This is the upper surface of the left outer wing panel of a drone that lives outdoors in sun and rain; the panel lifts about 90 N in a 4 g pull-up, roughly 0.5 kPa on average, with peaks near 1 kPa. Measured from the spar line and the inner joint face, the chord runs from -66 to +156 mm at the root, shrinks to 195 mm at 500 mm out and 100 mm at 985 mm, and closes at 1,105 mm; the surface rises to 21 mm above the chord plane, where a lower skin meets it. Inside it rests on an end rib from 7 mm out, and over most of the inner half on supports no more than 36 mm apart. An aileron hinges at +96 mm as far as 985 mm out, on a fabric strip glued on top, and a 54 x 10 mm flush cover sits at +37 mm, 300 mm out. 150 a year.

The skin needs a smooth outside, weather resistance and little tooling, so I vacuum-form it from ASA sheet and trim it on a router. Splitting the wing at the chord plane makes this half a shallow dish, 21 mm deep, without undercuts, so it lifts straight off its mould.

The wall is 1.0 mm. Over a 36 mm span, held at both edges, 1 kPa bows it by about 0.02 mm, so the supports keep the section true and the sheet can stay thin.

The router removes everything behind a line 0.5 mm ahead of the hinge, out to 986.5 mm, which leaves 1.5 mm at the aileron's outer end. Beyond that the skin keeps its full chord and closes the tip. The window for the cover is 54.6 x 10.6 mm, 0.3 mm larger all round.

The model, in CadQuery:

```python
"""Left tip upper skin."""

import math
import cadquery as cq

PLAY = 0.3  # across a seat that is sintered or cut by laser
TIP_LONG = 1105
CHORD, NOSE_X, TIP_CHORD = 238, -82, 222
TRAIL_X = NOSE_X + CHORD
HINGE_AT = 0.73  # of the chord
AILERON_X = TRAIL_X - (1 - HINGE_AT) * TIP_CHORD
AILERON_END, TIP_RAKE = 985, 15
WING_FOIL = (0.19, 0.27, 0.2)  # class-shape weights, 12% thick
EDGE = 0.6  # half the trailing edge
WING_SKIN = 1.0
RIB_FACE = 7
STRIP_X = 37
STRIP_Y = 300
STRIP = (54, 10, 2.2)
HINGE_GAP = 0.5


def rounded_chord(chord, y, length, powers):
    return chord * (1 - (abs(y) / (length + 1)) ** powers[0]) ** powers[1]


def hinged_station(hinge, chord, depth):
    return hinge - HINGE_AT * chord, hinge + (1 - HINGE_AT) * chord, depth


def tip_station(y):
    """Leading edge, trailing edge, and the chord that sets the thickness."""
    chord, last = (rounded_chord(TIP_CHORD, v, TIP_LONG, (1.8, 0.48)) for v in (y, AILERON_END))
    depth = CHORD + (last - CHORD) * y / AILERON_END if y < AILERON_END else chord
    return hinged_station(AILERON_X + TIP_RAKE * (y / TIP_LONG) ** 30, chord, depth)


def toward_tip(root, tip, count):
    """Loft stations, closer together at the rounded end."""
    return tuple(root + (tip - root) * math.sin(math.pi / 2 * k / count) for k in range(count)) + (tip,)


TIP_YS = toward_tip(RIB_FACE, TIP_LONG, 20)
FOIL_STEPS = tuple((1 - math.cos(math.pi * k / 16)) / 2 for k in range(17))


def foil_point(y, s, inset=0):
    """x, z on the upper face at a fraction s of the chord, inset along its normal."""
    nose, tail, depth = tip_station(y)
    a, b, c = WING_FOIL

    def high(u):
        return depth * math.sqrt(u) * (1 - u) * (a * (1 - u) ** 2 + 2 * b * u * (1 - u) + c * u * u) + EDGE * u

    before, after = max(s - 0.012, 0), s + 0.012
    slope = math.atan2(high(after) - high(before), (after - before) * (tail - nose))
    return nose + s * (tail - nose) + inset * math.sin(slope), high(s) - inset * math.cos(slope)


def half_body(inset=0, past=0):
    """The body between the upper face and the chord plane. With past it is carried on beyond that plane and the open end."""
    ys, wires = list(TIP_YS), []
    ys[0] -= past
    ys[-1] -= inset
    for y in ys:
        points = [cq.Vector(x, y, z) for x, z in (foil_point(y, s, inset) for s in FOIL_STEPS)]
        edge = cq.Edge.makeSpline(points, parameters=list(range(len(points))))
        nose, tail = points[0], points[-1]
        if past:
            back = [cq.Vector(tail.x + 0.3, y, -3), cq.Vector(nose.x - 0.2, y, -3)]
        else:
            back = [cq.Vector(tail.x + 0.05, y, 0)]
        wires.append(cq.Wire.assembleEdges([edge, *cq.Wire.makePolygon([tail, *back, nose]).Edges()]))
    return cq.Workplane(obj=cq.Solid.makeLoft(wires))


def window(x, y, length, width, r):
    return cq.Workplane("XY", origin=(x, y, 0)).box(length, width, 60).edges("|Z").fillet(r)


y0, y1 = RIB_FACE - 10, AILERON_END + 1.5
aileron = window(AILERON_X - HINGE_GAP + 40, (y0 + y1) / 2, 80, y1 - y0, 1.6)
strip = window(STRIP_X, STRIP_Y, STRIP[0] + 2 * PLAY, STRIP[1] + 2 * PLAY, 2)

part = half_body().cut(half_body(WING_SKIN, 1)).cut(aileron).cut(strip)

result = part.mirror("XZ")
```
